The upper cap of a vacuum interrupter needs a neck that holds the stem's guide and the fixed end of its bellows. Its lower part belongs to the vacuum wall.

Measure from the cap's outer floor. The floor is 1.5 mm sheet with a 76 mm hole, flat out to 93 mm across. These pieces go in from above and must lie true to the cap's hole:
- a bellows cover, 80.8 mm across, its underside at 7 mm;
- a toothed ring, 83.8 mm across, its underside at 13 mm, laser-welded to the neck after brazing;
- a plastic guide with an 83.9 mm plug, 2.5 mm deep, and an 87 mm lip that rests at 34 mm.

The bellows, 62 mm across, hangs down through the neck. The ring passes on 60 N·m, and a fitter may push sideways with 200 N. Assembly heat is about 800 °C. We need 6,000 a year.

Three pieces must line up on one axis, so I turn their seats in one chucking. The stock is 304L tube of 88.9 mm with a 72.9 mm bore; solid bar would lose its whole core as chips.

Outside it is turned to 87 mm, flush with the guide's lip. From the rim an 84 mm bore runs 21 mm down and takes both plug and ring; its ledge carries the ring. An 81 mm bore goes on to 27 mm, where a ledge 4 mm wide carries the cover. Cover and ring each have 0.2 mm of play. The tube's own bore stays below and leaves over 5 mm round the bellows.

A pilot of 75.8 mm, 2 mm long, centres the collar in the cap's hole. The flat face round it, over 5 mm wide, is brazed to the floor, after nickel plating so that the filler wets it. The wall is thinnest at the rim and the pilot, about 1.5 mm.

The model, in build123d:

```python
"""Collar."""

from build123d import *

PLAY = 0.2  # of the pilot in the cap's punched hole
COLLAR_D, COLLAR_H = 87, 34
PASSAGE_D, PILOT_H = 76, 2  # the cap's hole, and the length of the pilot that centres the collar in it
PILOT_D = PASSAGE_D - PLAY
COLLAR_BORE = 72.9
COVER_SEAT_D = 81
COVER_DEPTH = 27
RING_SEAT_D = 84
RING_DEPTH = 21
UP = (Align.CENTER, Align.CENTER, Align.MIN)
DOWN = (Align.CENTER, Align.CENTER, Align.MAX)

with BuildPart() as collar:
    Cylinder(COLLAR_D / 2, COLLAR_H, align=UP)
    Cylinder(PILOT_D / 2, PILOT_H, align=DOWN)
    with Locations((0, 0, COLLAR_H)):
        CounterBoreHole(COLLAR_BORE / 2, COVER_SEAT_D / 2, COVER_DEPTH)
        Hole(RING_SEAT_D / 2, RING_DEPTH)

result = collar.part
```
